A lifting carriage has a cross bar in front and a lead-screw nut block behind each end of it. This part joins the two.

Datum: middle of the bar's end, at its underside; y rearward, z up.
- Bar end: 20 mm deep, 12 high, with M3 threads at y = ±5.5, z = 6.
- Nut block: a flat side face from y = 24 to 48 and z = 48 to 65, with M3 threads at y = 29 and 43, z = 57. It faces inward, 3 mm outside the plane of the bar's end.
- The motor's foot fills the room below z = 5 behind y = 20 when the carriage is down.
- Load: the screw can push with 55 N when the carriage meets its stop. The bar must stay level.
- The same part should serve both ends.
- Needed: two a year. Keep it light, since it is lifted with the carriage.

All four screws enter parallel faces, so a flat plate is enough. I laser-cut it from 3 mm 6061-T6, with no bends and no second operation. Being flat, it serves either end.

The outline slants from the bar up to the nut block. Its lower edge rises from y = 14, and so passes above the motor's foot. Its upper edge runs from the bar's front to the block's front. The band between them is about 38 mm wide.

The screw's 55 N acts 36 mm behind the bar's middle: 55 x 36 = 1,980 N mm. The band's section modulus is 3 x 38² / 6 = 722 mm³, so the stress from bending in the plate's own plane is under 3 MPa. The width is there for stiffness, not strength.

The holes are 3.4 mm for M3, which leaves a little play to set the bar level before tightening. Corners are rounded 2 mm.

The part in FreeCAD (millimetres):

```python
"""Carriage cheek."""

import FreeCAD as App
import Part
from FreeCAD import Vector


CLEAR = {2: 2.4, 2.5: 2.9, 3: 3.4, 4: 4.5}
BASE_Z, BASE_T, PLATE_T = 6, 4, 3
SHELF_Z = 199
BASE_TOP = BASE_Z + BASE_T
SHELF_TOP = SHELF_Z + PLATE_T
LIFT_TRAVEL = 120
LIFT_AT = (126, -107)
NUT_BLOCK_W = 24
TOP_BEARING_W = 5
TOP_BEARING_RIM = 1
NUT_BLOCK_TOP = SHELF_TOP + TOP_BEARING_RIM - TOP_BEARING_W - LIFT_TRAVEL
BAR_W = 20
BAR_H = 12
BAR_Y = -143
BAR_Z = BASE_TOP + PLATE_T
BAR_ENDS = (-5.5, 5.5)
CHEEK_SCREWS_Y, CHEEK_SCREW_Z = (LIFT_AT[1] - 7, LIFT_AT[1] + 7), 70
CHEEK_HOLES = [(BAR_Y + y, BAR_Z + BAR_H / 2) for y in BAR_ENDS] + [(y, CHEEK_SCREW_Z) for y in CHEEK_SCREWS_Y]


def make_carriage_cheek():
    """Drawn flat: x runs rearward and y up, and the brief's datum lies at (-143, 13)."""
    front, rear = BAR_Y - BAR_W / 2, LIFT_AT[1] + NUT_BLOCK_W / 2
    points = [
        (front, BAR_Z),
        (BAR_Y + BAR_W / 2 + 4, BAR_Z),
        (rear, 50),
        (rear, NUT_BLOCK_TOP - 1),
        (rear - NUT_BLOCK_W, NUT_BLOCK_TOP - 1),
        (front, 45),
    ]
    outline = Part.makePolygon([Vector(x, y, 0) for x, y in points + points[:1]])
    cheek = Part.Face(outline).extrude(Vector(0, 0, PLATE_T))
    corners = [e for e in cheek.Edges if abs(e.CenterOfMass.z - PLATE_T / 2) < 1e-6]
    cheek = cheek.makeFillet(2, corners)
    holes = [Part.makeCylinder(CLEAR[3] / 2, PLATE_T, Vector(x, y, 0)) for x, y in CHEEK_HOLES]
    return cheek.cut(holes)


result = make_carriage_cheek()
Part.show(result)
```
